Two plain wheels carry the back of an indoor toy that weighs 200 g. They aren't driven, and each turns on its own, since the toy spins round a point midway between them.

What each wheel meets:

- A fixed steel pin, ø2, level, 8 mm above the floor.
- A boss on the inner side and the pin's head (ø3.4) on the outer side, 3.15 mm apart. The wheel must not bind between them.
- An opening in the belly, 4.4 mm wide and 19 mm long.
- Load about 0.6 N, at up to 600 rpm, on hard floors and mats.

Needed: 200,000 a year, as cheaply as possible.

With 0.6 N on it and no drive to pass on, this wheel needs neither tyre nor bush. Plain ABS on a steel pin is enough, and one moulding serves both sides.

The pin's height fixes the diameter at 16 mm. The width is 2.8 mm, which leaves 0.35 mm of end float between boss and pin head. The bore is 2.2 mm, so the wheel turns freely, with a lead-in on the outer face, where the pin enters.

A solid disc would sink and cool slowly, so the inner side is dished. That leaves a 1.4 mm web, a hub 4.8 mm across and a rim 1.8 mm thick. The hub keeps the full width, for a long bearing and a face to run against the boss.

The tread's edges are rounded to 1 mm, so they don't catch on a mat's edge when the toy spins. The mould is a simple open-and-shut one.

CAD program (FreeCAD, mm):

```python
"""Rear wheel, lying flat: its axis is the z axis, its outer face is up, and z = 0 is the middle of its width."""

import FreeCAD as App
import Part
from FreeCAD import Vector

LEAD = 0.3  # lead-in chamfer of the bore
WHEEL_D = 16
REAR_W = 2.8


def lead_in(x, y, mouth, floor, d):
    """The chamfer at a hole's mouth."""
    return Part.makeCone(d / 2 + LEAD, d / 2 - LEAD, 2 * LEAD, Vector(x, y, mouth), Vector(0, 0, floor - mouth))


half = REAR_W / 2
points = [(1.1, -half), (2.4, -half), (2.4, 0), (WHEEL_D / 2 - 1.8, 0), (WHEEL_D / 2 - 1.8, -half), (WHEEL_D / 2, -half), (WHEEL_D / 2, half), (1.1, half)]
section = Part.Face(Part.makePolygon([Vector(x, 0, z) for x, z in points + points[:1]]))
wheel = section.revolve(Vector(0, 0, 0), Vector(0, 0, 1), 360)
rims = [e for e in wheel.Edges if isinstance(e.Curve, Part.Circle) and abs(e.Curve.Radius - WHEEL_D / 2) < 1e-4]
wheel = wheel.makeFillet(1, rims)
wheel = wheel.cut(lead_in(0, 0, half, -half, 2.2))

result = wheel
Part.show(result)
```
